On the deck of a ball launcher, a small lever and link swing the upper part from side to side. They need a cover that keeps fingers and balls out. Origin: swing axis; the deck's surface is z 121.

- A round neck on the axis, 28.2 mm across, turns ±15.5° and passes up through the cover. It has an arm, 11 mm wide and between z 124.8 and 128.8, whose round end lies about (-4.4, -20.5) in mid-swing.
- The lever is 9.5 mm wide, with pins 23 mm apart. It hangs from the end of the neck's arm, moves with it, and turns up to 29° to each side of it. Its pins end at z 128.8.
- The link leaves toward +x between y -56 and -30, also up to z 128.8.
- Two 2.9 mm screws come up through the deck at (-22.2, -10.6) and (-17.4, 11.9), and reach z 129.
- Room: a dial's straight edge lies at x -27.2; a crank sweeps beyond x 14; a box swings overhead at z 133.
- The loads are a hand's touch and a detent spring of less than 20 N, which the first of the two screws also holds under the deck. 4,000 a year.

Height is the tight dimension: moving parts end at z 128.8 and a box passes at 133. The hood's flat top lies at 131 and is 1.7 mm thick, which leaves 0.5 mm over the pins and 2 mm under the box.

It is a five-sided ABS moulding, 36 mm wide and 83 mm long, parted at its open rim. Two notches are formed by the core, so the mould needs no slides. One fits round the neck with about 0.3 mm to each side. The other opens the +x wall for the link, up to z 129.2.

Between the notches, the neck's arm sets the place of the +x wall. At 15.5° the arm reaches x 6.78. In a hood 35.5 mm wide the wall's inside would lie at x 6.73, and they would rub. So the wall stands 0.5 mm further out, at x 9; its inside lies at x 7.23, and the arm clears it by 0.45 mm.

The screws arrive from below, so no heads show. They bite into two bosses that hang from the roof to the deck, with pilot holes 8.9 mm deep. Short ribs tie these bosses to the walls, because slender bosses on a 1.7 mm roof would bend it as the screws are tightened. A low bead runs along the top.

CAD program (FreeCAD, mm):

```python
"""Link hood."""

import math
import FreeCAD as App
import Part
from FreeCAD import Vector

DRAFT, RIB_DRAFT = 1.0, 0.6
THIN = 2.0
PILOT = 2.4
BOSS = 6.4
DECK_TOP = 121
TOWER_D = 28
HOOD_X, HOOD_Y, HOOD_TOP, HOOD_BEAD, HOOD_FOOT = (-27, 9), (-65, 17), 131, (4, 1.2), 1.2  # at x 9 the wall clears the neck's arm
SLIDER_ANGLE = -12
GUIDE_X, GUIDE_YS = -19.5, (-15, 8)  # the two screws, in axes turned by SLIDER_ANGLE
TILLER_R = 21
ROCKER_L = 23
LINK_Z = (124.8, 128.8)


def polar(at, r, angle):
    return at[0] + r * math.cos(math.radians(angle)), at[1] + r * math.sin(math.radians(angle))


def on_slider(x, y):
    return polar(polar((0, 0), x, SLIDER_ANGLE), y, SLIDER_ANGLE + 90)


ROCKER_PIN = on_slider(0, -TILLER_R - ROCKER_L)
GUIDES = [on_slider(GUIDE_X, y) for y in GUIDE_YS]


def box(z, inset, xs, ys, r=0):
    """A rectangular wire at height z, with its sides moved in by inset; r rounds its corners before the inset."""
    x0, x1 = xs[0] + inset, xs[1] - inset
    y0, y1 = ys[0] + inset, ys[1] - inset
    if not r:
        return Part.makePolygon([Vector(x, y, z) for x, y in ((x0, y0), (x1, y0), (x1, y1), (x0, y1), (x0, y0))])
    r -= inset
    corners = ((x1 - r, y0 + r, -90), (x1 - r, y1 - r, 0), (x0 + r, y1 - r, 90), (x0 + r, y0 + r, 180))
    arcs = [[Vector(*polar((x, y), r, start + turn), z) for turn in (0, 45, 90)] for x, y, start in corners]
    edges = []
    for i, arc in enumerate(arcs):
        edges.append(Part.Arc(*arc).toShape())
        edges.append(Part.LineSegment(arc[2], arcs[(i + 1) % 4][0]).toShape())
    return Part.Wire(edges)


def slot(z, inset, x, ys, width):
    """A slot-shaped wire along y at height z, with its arcs centred at ys."""
    r = width / 2 - inset
    y0, y1 = ys
    a, b = Vector(x + r, y0, z), Vector(x + r, y1, z)
    c, d = Vector(x - r, y1, z), Vector(x - r, y0, z)
    return Part.Wire([
        Part.LineSegment(a, b).toShape(),
        Part.Arc(b, Vector(x, y1 + r, z), c).toShape(),
        Part.LineSegment(c, d).toShape(),
        Part.Arc(d, Vector(x, y0 - r, z), a).toShape(),
    ])


def prism(outline, sizes, z0, z1, taper, edge=0):
    """An outline extruded from height z0 to z1. It narrows by taper on the way; edge rounds its far end."""
    inset = abs(z1 - z0) * math.tan(math.radians(taper))
    solid = Part.makeLoft([outline(z0, 0, *sizes), outline(z1, inset, *sizes)], True, True)
    if edge:
        solid = solid.makeFillet(edge, [e for e in solid.Edges if abs(e.CenterOfMass.z - z1) < 1e-4])
    return solid


def disc(d, point, z0, z1, taper):
    h = abs(z1 - z0)
    return Part.makeCone(d / 2, d / 2 - h * math.tan(math.radians(taper)), h,
                         Vector(point[0], point[1], z0), Vector(0, 0, math.copysign(1, z1 - z0)))


def bosses(part, points, z0, z1, depth, d=BOSS, hole=PILOT):
    """Screw bosses that grow from z0 to z1, with pilot holes in their ends."""
    foot = d + 2 * abs(z1 - z0) * math.tan(math.radians(RIB_DRAFT))
    for point in points:
        part = part.fuse(disc(foot, point, z0, z1, RIB_DRAFT))
    for point in points:
        part = part.cut(disc(hole, point, z1, z1 + math.copysign(depth, z0 - z1), RIB_DRAFT))
    return part.removeSplitter()


def hood_body(inset):
    sizes = (HOOD_X[0] + inset, HOOD_X[1] - inset), (HOOD_Y[0] + inset, HOOD_Y[1] - inset), 1.5
    return prism(box, sizes, DECK_TOP, HOOD_TOP - inset, DRAFT, edge=0 if inset else 0.8)


def hood_notches():
    return [
        disc(TOWER_D + 0.8, (0, 0), DECK_TOP, HOOD_TOP, RIB_DRAFT),
        prism(box, ((0, 20), (ROCKER_PIN[1] - 13, ROCKER_PIN[1] + 13)), DECK_TOP, LINK_Z[1] + 0.4, 3),
    ]


hood = hood_body(0)
bead = (HOOD_X[0] + HOOD_BEAD[0] / 2 + 0.5, (HOOD_Y[0] + 3, HOOD_Y[1] - 3), HOOD_BEAD[0])
hood = hood.fuse(prism(slot, bead, HOOD_TOP - 1, HOOD_TOP + HOOD_BEAD[1], DRAFT, edge=HOOD_BEAD[1] - 0.1))
foot = (HOOD_X[0] + 1.5, HOOD_X[1] - 1.5), (HOOD_Y[0] - HOOD_FOOT, HOOD_Y[0] + 1)
hood = hood.fuse(prism(box, foot, DECK_TOP, DECK_TOP + HOOD_FOOT, DRAFT)).removeSplitter()
hood = hood.cut(hood_body(THIN - 0.3))

(x0, y0), (x1, y1) = GUIDES
ribs = [
    ((HOOD_X[0] + 1, x0), (y0 - 2.7, y0 + 2.7)),
    ((x1 - 2.7, x1 + 2.7), (y1, HOOD_Y[1] - 1)),
]
for rib in ribs:  # tie the bosses to the walls
    hood = hood.fuse(prism(box, rib, HOOD_TOP - 1, DECK_TOP, RIB_DRAFT))
hood = bosses(hood.removeSplitter(), GUIDES, HOOD_TOP - 1, DECK_TOP, 8.9, BOSS - 0.6)
for notch in hood_notches():
    hood = hood.cut(notch)

result = hood.removeSplitter()
Part.show(result)
```
